Yearly need 100,000. This compound gear is the middle of a servo's reduction and turns on its own fixed 1.0 mm pin. Heights are in mm from the gear deck.

Below it, a boss 2.5 across surrounds the pin up to 3.40. Above it, a thrust face of the cover lies at 6.80. Both neighbours turn on one axis, 6.75 away:

- Driver: nylon pinion, 9 teeth, module 0.3, shift +0.35, thickened by 0.03, teeth from 2.40 to 4.35. Its 4.6 hub lies below, up to 2.40.
- Driven: steel wheel, 29 teeth, module 0.35, shift -0.15, thinned by 0.16, face from 4.60 to 6.70.

Steps wanted: about 3.9:1 in, 3.2:1 out. At stall it carries 25 mN m; free speed is 910 rpm. Greased, with shocks from crashes.

The small pinion decides this part. At stall it carries 25 mN m / 1.6 mm = 16 N. The steel wheel's teeth are thinned, so I make mine 0.12 mm thicker, with a shift of +0.45. On a 2.1 mm face the root then sees about 36 MPa with a form factor of 0.6. Acetal bears that and slides well on steel, but in a crash this tooth is likely to go first.

Wheel and pinion are one moulding. The 35-tooth wheel has a 1.5 mm face and starts 0.35 mm above the neighbour's hub. A recess 8.2 mm across leaves a 0.8 mm web, which evens the wall and lets the rim hang round the pin's boss. The web runs on the boss top, and the bore gets 3.25 mm of pin, with 0.05 mm play.

Three pads in the recess take the gates and end 0.1 mm inside the wheel's face.

The part in CadQuery (millimetres):

```python
"""Gear B. The rim hangs round the boss of the short pin, on which the web runs.

Origin: on the pin's axis, in the wheel's lower face, 2.75 above the gear deck.
A_HUB_TOP and the heights that follow from it count from 18.4 below the deck.
"""

from math import acos, cos, degrees, pi, radians, sin, tan
import cadquery as cq

DRAFT = 0.5
PIN_PLAY = 0.05
FINE_LEAD_IN = 0.12  # on pins and thin walls
EDGE_R = 0.2
STAGE_2 = (0.3, 9, 35, 0.35, 0.2, 0.05, 0.03)
STAGE_3 = (0.35, 9, 29, 0.45, -0.15, 0.04, 0.12)
PRESSURE_ANGLE = 20
WHEEL_GAP = 0.35
A_HUB_TOP = 20.8
B_FACE, B_RIM_D = 1.5, 8.2
C_FACE = 2.1
WEB = 0.8
B_GATE_R = 2.6
GATE_PAD_D = 1.2
GATE_SINK = 0.1
B_Z = A_HUB_TOP + WHEEL_GAP
C_Z = B_Z + B_FACE + WHEEL_GAP
B_SEAT = B_Z + B_FACE - WEB
B_TOP = C_Z + C_FACE
SHORT_PIN_D = 1


def lean(height):
    """How far a drafted wall leans in over that height."""
    return height * tan(radians(DRAFT))


def polar(radius, angle):
    return radius * cos(radians(angle)), radius * sin(radians(angle))


def tip_radius(module, teeth, shift):
    return module * (teeth / 2 + 1 + shift)


def involute_teeth(plane, module, teeth, shift, thinning, first):
    """Outline of a spur gear whose first tooth points at that angle."""
    alpha = radians(PRESSURE_ANGLE)
    base = module * teeth / 2 * cos(alpha)
    tip = tip_radius(module, teeth, shift)
    root = module * (teeth / 2 - 1.25 + shift)
    at_pitch = (pi / 2 + 2 * shift * tan(alpha) - thinning / module) / teeth

    def half(radius):
        roll = acos(min(base / radius, 1))
        return degrees(at_pitch + tan(alpha) - alpha - tan(roll) + roll)

    heel, step = root + module / 4, 360 / teeth  # the rounded root begins where the mating tips end
    foot = max(base, heel)
    middle = (foot + tip) / 2
    outline = plane.moveTo(*polar(heel, first - half(foot)))
    for angle in (first + k * step for k in range(teeth)):
        if foot > heel:
            outline = outline.lineTo(*polar(foot, angle - half(foot)))
        outline = (
            outline
            .threePointArc(polar(middle, angle - half(middle)), polar(tip, angle - half(tip)))
            .threePointArc(polar(tip, angle), polar(tip, angle + half(tip)))
            .threePointArc(polar(middle, angle + half(middle)), polar(foot, angle + half(foot)))
        )
        if foot > heel:
            outline = outline.lineTo(*polar(heel, angle + half(foot)))
        outline = outline.threePointArc(
            polar(root, angle + step / 2), polar(heel, angle + step - half(foot))
        )
    return outline.close()


def pinion_outline(plane, stage, toward):
    """A stage's pinion, with a tooth toward its wheel."""
    module, teeth, _, shift, *_, given = stage
    return involute_teeth(plane, module, teeth, shift, -given, toward)


def wheel_outline(plane, stage, toward):
    """A stage's wheel, with a gap toward its pinion."""
    module, _, teeth, _, shift, backlash, given = stage
    return involute_teeth(plane, module, teeth, shift, backlash + given, toward + 180 / teeth)


def web_recess(rim_d, depth):
    """Cores a wheel out from below, down to its web."""
    core = cq.Solid.makeCone(rim_d / 2, rim_d / 2 - 4 * lean(depth), depth)
    return cq.Workplane(obj=core).faces(">Z").edges().fillet(EDGE_R)


def compound_gear(driven, driving, toward, face, height):
    """The wheel of one stage under the pinion of the next; both mesh on the same side, or on opposite sides."""
    wheel = wheel_outline(cq.Workplane("XY"), driven, toward[0]).extrude(face)
    pinion = pinion_outline(
        cq.Workplane("XY").workplane(offset=face), driving, toward[1]
    ).extrude(height - face)
    return wheel.union(pinion)


def running_bore(pin_d, mouth, top):
    radius = (pin_d + PIN_PLAY) / 2
    return (
        cq.Workplane("XZ")
        .moveTo(0, mouth)
        .lineTo(radius + FINE_LEAD_IN, mouth)
        .lineTo(radius, mouth + FINE_LEAD_IN)
        .lineTo(radius, top)
        .lineTo(0, top)
        .close()
        .revolve(360, (0, 0, 0), (0, 1, 0))
    )


gate_pad = cq.Solid.makeCone(
    GATE_PAD_D / 2, GATE_PAD_D / 2 + 4 * lean(B_FACE - WEB), B_FACE - WEB
)
gate_pads = (
    cq.Workplane("XY", origin=(0, 0, GATE_SINK))
    .polarArray(B_GATE_R, 0, 360, 3)
    .eachpoint(lambda loc: gate_pad.moved(loc), useLocalCoordinates=True)
)

result = (
    compound_gear(STAGE_2, STAGE_3, (0, 0), B_FACE, B_TOP - B_Z)
    .cut(web_recess(B_RIM_D, B_FACE - WEB))
    .cut(running_bore(SHORT_PIN_D, B_SEAT - B_Z, B_TOP - B_Z))
    .union(gate_pads)
)
```
